Beside a service opening in a vehicle's steel deck, a member must support both the fixed deck plate and the edge of a loose plug that closes the opening. It runs under the deck from a web's face at y 340 to a cross member's face at y 995, measured from the vehicle's centreline. The plug has 2 mm of play and needs at least 10 mm to lie on; the deck's edge needs a few millimetres too. A die foot 150 mm long with 98 kN on it may stand at mid-span. The yearly need is 96, for a dry indoor hall.

A flat bar on edge does this with the least work: 655 mm long to fill the gap, 120 high and 20 thick, laser-cut from S355 plate and welded in.

The height comes from bending. With the foot at mid-span and the ends taken as free to turn, the moment is 98.1 kN · (655/4 − 150/8) mm = 14.2 kN m. The bar's section modulus is 20 · 120²/6 = 48,000 mm³, which gives 296 MPa against a yield of 345. At 100 mm high it would be 427 MPa. The deck welded along its top will help, but I don't count on it.

The thickness comes from the ledge. Of the 20 mm, 5 lie under the deck, 2 under the gap and 13 under the plug. The bar has no holes, so it can't be fitted the wrong way round.

The part in CadQuery (millimetres):

```python
"""Hatch bearer. In the vehicle it stands on edge, from the long web to the header.

Here it lies flat, with the origin in the middle of its lower face: length along x, height along y, thickness up z.
"""

import cadquery as cq

PLATE_T = 20
LEDGE_W = 15
BOX_HATCH, BEARER_H = (440, 685), 120  # opening over an end box, framed by the long web, two bearers and a header
SPINE_Y = 330
HATCH_Y = SPINE_Y + PLATE_T / 2 - LEDGE_W + BOX_HATCH[1] / 2
HEADER_Y = HATCH_Y + BOX_HATCH[1] / 2 - LEDGE_W

BEARER_SPAN = (SPINE_Y + PLATE_T / 2, HEADER_Y)
length = BEARER_SPAN[1] - BEARER_SPAN[0]
width = BEARER_H

result = cq.Workplane("XY").box(length, width, PLATE_T, centered=(True, True, False))
```
